Design the cylinder body of an air-switched magnetic gripper. Datum: centre of its lower end, Z up, X toward the air fittings.

- Ends: Z = 0 and 64. The parts beyond are 66 x 58. Each end is closed by a 53.9 mm plug with a 50 x 2 O-ring; the lower plug has a 55.4 x 1 flange.
- Two 52.7 mm pistons with 49 x 2 O-rings move 9 mm together, the lower within Z = 12 to 29, the upper within 41 to 57.9, down onto a 36 x 20 x 2 rubber ring. The 11.95 mm stem between them needs a seal and a 12 x 14 x 6 bush.
- G1/8 fittings at Z = 11 and 53, nipples 6 long. The upper one presses both pistons down, the lower one lifts both.
- M5 bolts pass at (27, 20) and (-27, -20); 4 mm dowels sit at the other two corners.
- Proximity switches, 4 mm round and 6.1 x 5 T-slot, slide along the outside.

Air is 4.1 to 8 bar. 600 a year.

Two kinds of switch groove, both undercut, run the full length, so I extrude the section in 6063-T6, saw it to 64 mm and bore it from both ends. A 10.5 mm web stays between the 53 mm bores and houses the stem's bush and seal and the rubber ring.

Each bore opens into a 54 mm mouth, 8.9 deep. The ports feed into these mouths, which the piston seals never touch in their travel and pass freely at assembly. A gallery from each port leads to a cross drilling at the far side of the web, so one port serves both pistons. Pressed balls close the drillings.

The side face is only 6.5 mm from the bore, too little for a 7.4 mm port thread, so a rib carries the ports out to X = 39.5. The thinnest wall under pressure, from mouth to T-slot, is about 1.7 mm; at 8 bar its hoop stress is 0.8 x 27 / 1.7 = 13 MPa. Anodising gives the seals a hard surface.

CAD program (FreeCAD, mm):

```python
"""Body."""

import math
import FreeCAD as App
import Part
from FreeCAD import Vector

WIDTH = 66
DEPTH = 58
BODY_Z = 30
CAP_Z = 94
BODY_H = CAP_Z - BODY_Z
EDGE_CHAMFER, EDGE_BREAK, BODY_BLEND = 2, 0.2, 0.5
RIB_X, RIB_TOP_W, RIB_KNEE_W, RIB_ROOT_W = 39.5, 16, 17.4, 22
RIB_KNEE_X = WIDTH / 2 + (RIB_ROOT_W - RIB_KNEE_W) / 2
LEAD_IN = 0.3  # chamfer at the mouths of holes and on pilots
PLAY = 0.1  # across a pilot or a bonded seat
REAM_STOCK, REAM_RUNOUT = 0.2, 0.6
GRIP = 0.03
C_SLOT_X, C_SLOT_Y, C_SLOT_TILT, C_SLOT_D, C_SLOT_MOUTH = 28.59, 11.7, 22, 4.2, 3.1
T_SLOT_X, T_SLOT_Y, T_SLOT_W, T_SLOT_H, T_SLOT_MOUTH, T_SLOT_R = -28, 9, 6.5, 3.2, 5.2, 0.4
C_SLOTS = [(Vector(C_SLOT_X, side * C_SLOT_Y, 0), side * C_SLOT_TILT) for side in (1, -1)]
T_SLOTS = [(T_SLOT_X, side * T_SLOT_Y) for side in (1, -1)]
TIE_X, TIE_Y = 27, 20
TIE_AT = [(TIE_X, TIE_Y), (-TIE_X, -TIE_Y)]
DOWEL_AT = [(TIE_X, -TIE_Y), (-TIE_X, TIE_Y)]
TIE_HOLE_D = 5.5
DOWEL_D, DOWEL_L = 4, 10
DOWEL_SEAT_L = DOWEL_L / 2
BORE, WEB_Z, WEB_T = 53, 59.5, 10.5
LOWER_BORE_L, UPPER_BORE_L = WEB_Z - BODY_Z, CAP_Z - WEB_Z - WEB_T
MOUTH_D, MOUTH_L, MOUTH_LEAD_D, MOUTH_ANGLE = 54, 8.9, 55, 60
BUMPER_OD = 36
BUMPER_ID = 20
BUMPER_SUNK = 1
BUMPER_PLAY = 0.4
STATIC_SEAT_H = 1.15
SHUNT_FLANGE_D = 55.4
SHUNT_FLANGE_T = 1
REBATE_D, REBATE_H = SHUNT_FLANGE_D + 2 * PLAY, SHUNT_FLANGE_T + PLAY
ROD_HOLE_D = 12.2
GLAND_D = 15.1
GLAND_W = 2.5
BUSH_D = 14
BUSH_L = 6
GLAND_DEPTH = BUSH_L + 1
PORT_B_Z, PORT_A_Z = 41, 83
PORT_Z = (PORT_B_Z, PORT_A_Z)
G18_D = 9.728
G18_DRILL = 8.8
PORT_THREAD_L = 7.4
PORT_L = 9
PORT_SEAT_D = 12.2
GALLERY_Y, CROSS_A_Z, CROSS_B_Z, RIB_BALL_D = 3.5, 60, 69.3, 2.5
CROSS_AT = [(-GALLERY_Y, CROSS_A_Z), (GALLERY_Y, CROSS_B_Z)]
CROSS_D, CROSS_L, FEED_OFFSET = 2, 16, 3.3
FEED_Z = (PORT_B_Z - FEED_OFFSET, PORT_A_Z + FEED_OFFSET)
GALLERY_X, GALLERY_D, GALLERY_BALL_D = 30.3, 3.4, 3.5
GALLERY_A_L, GALLERY_B_L = CAP_Z - CROSS_A_Z + 0.5, CROSS_B_Z - BODY_Z + 0.5
BALL_SUNK = 0.1
UP, DOWN, INWARD = Vector(0, 0, 1), Vector(0, 0, -1), Vector(-1, 0, 0)


def on_rib(y, z):
    """A place on the body's rib. Here z, like every size named _Z, counts from 30 mm below the body's lower end."""
    return Vector(RIB_X, y, z - BODY_Z)


def mirrored_y(points):
    return [(x, -y) for x, y in points]


def ream_drill(d):
    return round(d - REAM_STOCK, 1)


def bore(at, into, d, depth, mouth=None, angle=90):
    """The cutters of a hole from a place, with a chamfered mouth of that diameter."""
    cutters = [Part.makeCylinder(d / 2, depth, at, into)]
    if mouth:
        lead = (mouth - d) / 2 / math.tan(math.radians(angle / 2))
        cutters.append(Part.makeCone(mouth / 2, d / 2, lead, at, into))
    return cutters


def reamed_hole(at, into, d, depth):
    return bore(at, into, d, depth, d + 2 * LEAD_IN) + bore(at, into, ream_drill(d), depth + REAM_RUNOUT)


def ring_groove(outer_d, inner_d, width, z):
    outer = Part.makeCylinder(outer_d / 2, width, Vector(0, 0, z))
    inner = Part.makeCylinder(inner_d / 2, width, Vector(0, 0, z))
    return [outer.cut(inner)]


def upright_edges(shape):
    return [e for e in shape.Edges if e.BoundBox.ZLength > BODY_H / 2]


def rims(shape):
    """The outer edges of the lowest and highest faces."""
    return [e for e in shape.Edges if e.BoundBox.ZLength < BODY_H / 2]


def housing():
    """The body's outline, without its grooves, at full height."""
    x, y = WIDTH / 2, DEPTH / 2
    half = [
        (RIB_X, RIB_TOP_W / 2),
        (RIB_KNEE_X, RIB_KNEE_W / 2),
        (x, RIB_ROOT_W / 2),
        (x, y - EDGE_CHAMFER),
        (x - EDGE_CHAMFER, y),
        (-x + EDGE_CHAMFER, y),
        (-x, y - EDGE_CHAMFER),
    ]
    outline = half + mirrored_y(half)[::-1]
    wire = Part.makePolygon([Vector(px, py, 0) for px, py in outline + outline[:1]])
    block = Part.Face(wire).extrude(Vector(0, 0, BODY_H))
    return block.makeFillet(BODY_BLEND, upright_edges(block))


def slots():
    """The grooves along the body."""
    cutters = []
    for at, tilt in C_SLOTS:
        mouth = Part.makeBox(2 * C_SLOT_D, C_SLOT_MOUTH, BODY_H, Vector(0, -C_SLOT_MOUTH / 2, 0))
        mouth.rotate(Vector(0, 0, 0), Vector(0, 0, 1), tilt)
        mouth.translate(at)
        cutters += [Part.makeCylinder(C_SLOT_D / 2, BODY_H, at), mouth]
    for x, y in T_SLOTS:
        # The mouth starts halfway into the slot and runs out through the side
        mouth_x = x - T_SLOT_H / 2 - 2 * T_SLOT_H
        mouth = Part.makeBox(2 * T_SLOT_H, T_SLOT_MOUTH, BODY_H, Vector(mouth_x, y - T_SLOT_MOUTH / 2, 0))
        slot = Part.makeBox(T_SLOT_H, T_SLOT_W, BODY_H, Vector(x - T_SLOT_H, y - T_SLOT_W / 2, 0))
        cutters += [mouth, slot.makeFillet(T_SLOT_R, upright_edges(slot))]
    return cutters


def gland(at, into, thickness):
    return (
        bore(at, into, BUSH_D, BUSH_L, BUSH_D + 2 * LEAD_IN)
        + bore(at, into, ROD_HOLE_D, thickness)
        + bore(at + into * GLAND_DEPTH, into, GLAND_D, GLAND_W)
    )


def bumper_seat(z):
    return ring_groove(BUMPER_OD + BUMPER_PLAY, BUMPER_ID - BUMPER_PLAY, BUMPER_SUNK, z)


def ball_seat(at, into, ball_d):
    return reamed_hole(at, into, ball_d - GRIP, ball_d + BALL_SUNK)


top, bottom = Vector(0, 0, BODY_H), Vector(0, 0, 0)
body = housing()
body = body.makeChamfer(EDGE_BREAK, rims(body))
cutters = slots()

# A bore from each end, with a lead-in to its mouth and another from there to the running face
for end, into, rebate, depth in ((top, DOWN, 0, UPPER_BORE_L), (bottom, UP, REBATE_H, LOWER_BORE_L)):
    cutters += bore(end + into * rebate, into, MOUTH_D, MOUTH_L - rebate, MOUTH_LEAD_D, MOUTH_ANGLE)
    cutters += bore(end + into * MOUTH_L, into, BORE, depth - MOUTH_L, MOUTH_D, MOUTH_ANGLE)
cutters += bore(bottom, UP, REBATE_D, REBATE_H)
cutters += gland(top + DOWN * UPPER_BORE_L, DOWN, WEB_T)
cutters += bumper_seat(LOWER_BORE_L + WEB_T - BUMPER_SUNK)

# Tie bolts and dowels
for x, y in TIE_AT:
    cutters += bore(top + Vector(x, y, 0), DOWN, TIE_HOLE_D, BODY_H)
for end, into in ((top, DOWN), (bottom, UP)):
    for x, y in DOWEL_AT:
        cutters += reamed_hole(end + Vector(x, y, 0), into, DOWEL_D - GRIP, DOWEL_SEAT_L)

# Gallery A is drilled from the upper end, gallery B from the lower
for end, into, y, depth in ((top, DOWN, -GALLERY_Y, GALLERY_A_L), (bottom, UP, GALLERY_Y, GALLERY_B_L)):
    at = end + Vector(GALLERY_X, y, 0)
    cutters += bore(at, into, GALLERY_D, depth)
    cutters += ball_seat(at, into, GALLERY_BALL_D)

# Ports and cross drillings
for z in PORT_Z:
    cutters += bore(on_rib(0, z), INWARD, PORT_SEAT_D, STATIC_SEAT_H)
    cutters += bore(on_rib(0, z), INWARD, G18_D, PORT_THREAD_L)
    cutters += bore(on_rib(0, z), INWARD, G18_DRILL, PORT_L)
for y, z in CROSS_AT:
    cutters += bore(on_rib(y, z), INWARD, CROSS_D, CROSS_L)
    cutters += ball_seat(on_rib(y, z), INWARD, RIB_BALL_D)
for z in FEED_Z:
    cutters += bore(on_rib(0, z), INWARD, CROSS_D, CROSS_L)

for cutter in cutters:
    body = body.cut(cutter)

result = body.removeSplitter()
Part.show(result)
```
